The tilting eye of a small drone camera: it holds lens and image sensor in line and is set by hand. Datum: the tilt axis.

- Lens: M7 x 0.35, thread 6 mm long under its flange, rear cell 6 mm across reaching 11.6 mm behind the flange. In focus the flange stands 14 mm ahead of the sensor's face, adjustable by 0.5 mm each way.
- Sensor: 6.5 mm square, 1.2 mm thick, glued, its face 2 mm behind the axis and centred on the lens. A 6 mm wide strip leaves it downward and then runs back.
- Bearings: two cheeks, split at the height of the axis so that the head is laid in from above, with inner faces 13.1 mm apart and bores of 3.2 mm. A 5 x 1.5 mm O-ring at each cheek, squeezed to 1.25 mm, holds the setting.
- Range 0 to 30 degrees down. Available stops: ribs 3.46 mm below the axis, starting 5 mm behind it, and a ceiling 3 mm above it, which starts 4.15 mm behind it and is open ahead of that.
- A trim ring of 9.42 mm bore is glued over the front.
- 60,000 a year.

Lens and sensor must share one axis, so one ABS moulding holds both. It is drawn along the lens's axis; the bore is then drilled true and the thread tapped.

The body is a barrel 9.6 mm across. Its width is 13.1 − 2 x 1.25 = 10.6 mm, which sets the O-rings' squeeze. The rings sit on shoulders of 5.1 mm, and trunnions of 3 mm run in the cheeks.

The snout is 9.3 mm across, to fit the trim ring, and ends 11.5 mm ahead of the axis. In focus the lens's flange stands 0.5 mm off it, which is the inward travel. The thread is 7 mm deep, so the lens's 6 mm still fit when it is screwed fully in, and has 1.15 mm of wall around it. Behind it the bore is 6.65 mm, for the rear cell.

A 6.6 mm square pocket centres the sensor behind a 5.2 mm window. Two fingers reach 6.8 mm back. They rest on the ribs when level and meet the ceiling at 30 degrees: 6.8 sin 30° − 0.46 cos 30° = 3.0 mm. The strip passes in the 7 mm between them.

The model, in FreeCAD:

```python
"""Lens head. About its pivot; the lens looks along -y."""

import math
import FreeCAD as App
import Part
from FreeCAD import Vector

WALL = 1.0
BELLY = 20.5
PAD_T = 1.5
CASE_TOP = BELLY - PAD_T
PIVOT_Z = 15
TILT = 30
HEAD_D, HEAD_W, SNOUT_D, SNOUT_L = 9.6, 10.6, 9.3, 11.5
LENS_THREAD = 7
LENS_PITCH = 0.35
LENS_TAPPED = 7
LENS_BORE = LENS_THREAD - LENS_PITCH
LENS_FLOOR = 0.9
SENSOR_W = 6.5
SENSOR_AT = 2
SENSOR_WINDOW = 5.2
SENSOR_POCKET = 1
TRUNNION_D, TRUNNION_L, SHOULDER_L = 3, 2.4, 0.9
O_RING = 5
TAIL_L, TAIL_W, TAIL_T = 6.8, 1.6, 3  # the head's two stop fingers, between which the sensor's strip passes
TAIL_TOP = (CASE_TOP - WALL - PIVOT_Z - TAIL_L * math.sin(math.radians(TILT))) / math.cos(math.radians(TILT))


def slope(degrees):
    return math.tan(math.radians(degrees))


def both(half):
    return [*half, *[(-x, y) for x, y in reversed(half)]]


def prism(corners, z0, z1):
    points = [Vector(x, y, z0) for x, y in corners]
    return Part.Face(Part.makePolygon(points + points[:1])).extrude(Vector(0, 0, z1 - z0))


def axle(d, length):
    """A cylinder along x, centred on the pivot."""
    return Part.makeCylinder(d / 2, length, Vector(-length / 2, 0, 0), Vector(1, 0, 0))


def hole(d, y0, y1):
    """A cylinder along y on the lens's axis."""
    return Part.makeCylinder(d / 2, y1 - y0, Vector(0, y0, 0), Vector(0, 1, 0))


def square(half, y):
    """A square wire across the lens's axis."""
    corners = [(-half, -half), (half, -half), (half, half), (-half, half), (-half, -half)]
    return Part.makePolygon([Vector(x, y, z) for x, z in corners])


head = axle(HEAD_D, HEAD_W + 1)
low = TAIL_TOP - TAIL_T
profile = [(2, low), (TAIL_L - 0.8, low), (TAIL_L, low + 0.8), (TAIL_L, TAIL_TOP), (2, TAIL_TOP), (2, low)]
finger = Part.Face(Part.makePolygon([Vector(-TAIL_W / 2, y, z) for y, z in profile])).extrude(Vector(TAIL_W, 0, 0))
finger_x = (HEAD_W - TAIL_W) / 2 - 0.2
part = head.fuse([finger.translated(Vector(x, 0, 0)) for x in (finger_x, -finger_x)])
sides = [(HEAD_W / 2 - abs(y) * slope(0.6), y) for y in (-HEAD_D, 0, HEAD_D)]
part = part.common(prism(both(sides), -HEAD_D, HEAD_D))

trunnion = axle(TRUNNION_D, HEAD_W + 2 * TRUNNION_L)
shoulder = axle(O_RING + 0.1, HEAD_W + 2 * SHOULDER_L)
snout = Part.makeCone(SNOUT_D / 2, SNOUT_D / 2 + SNOUT_L * slope(0.55), SNOUT_L,
                      Vector(0, -SNOUT_L, 0), Vector(0, 1, 0))
part = part.fuse([trunnion, shoulder, snout]).removeSplitter()

# the lens's tapped bore from the front, the window, and a pocket that centres the sensor both ways
seat = SENSOR_W / 2 + 0.05
pocket = Part.makeLoft([square(seat, SENSOR_AT), square(seat + (HEAD_D - SENSOR_AT) * slope(2), HEAD_D)], True, True)
rooms = [hole(LENS_THREAD, -SNOUT_L, LENS_TAPPED - SNOUT_L), hole(LENS_BORE, -SNOUT_L, LENS_FLOOR),
         hole(SENSOR_WINDOW, 0, SENSOR_AT), pocket]
for room in rooms:
    part = part.cut(room)
back = [(HEAD_W / 2 - TAIL_W - 0.3 + (y - SENSOR_AT) * slope(0.6), y) for y in (SENSOR_AT + SENSOR_POCKET, HEAD_D)]
part = part.cut(prism(both(back), -HEAD_D, HEAD_D))  # the strip leaves over the pocket's lower ledge

result = part.removeSplitter()
Part.show(result)
```
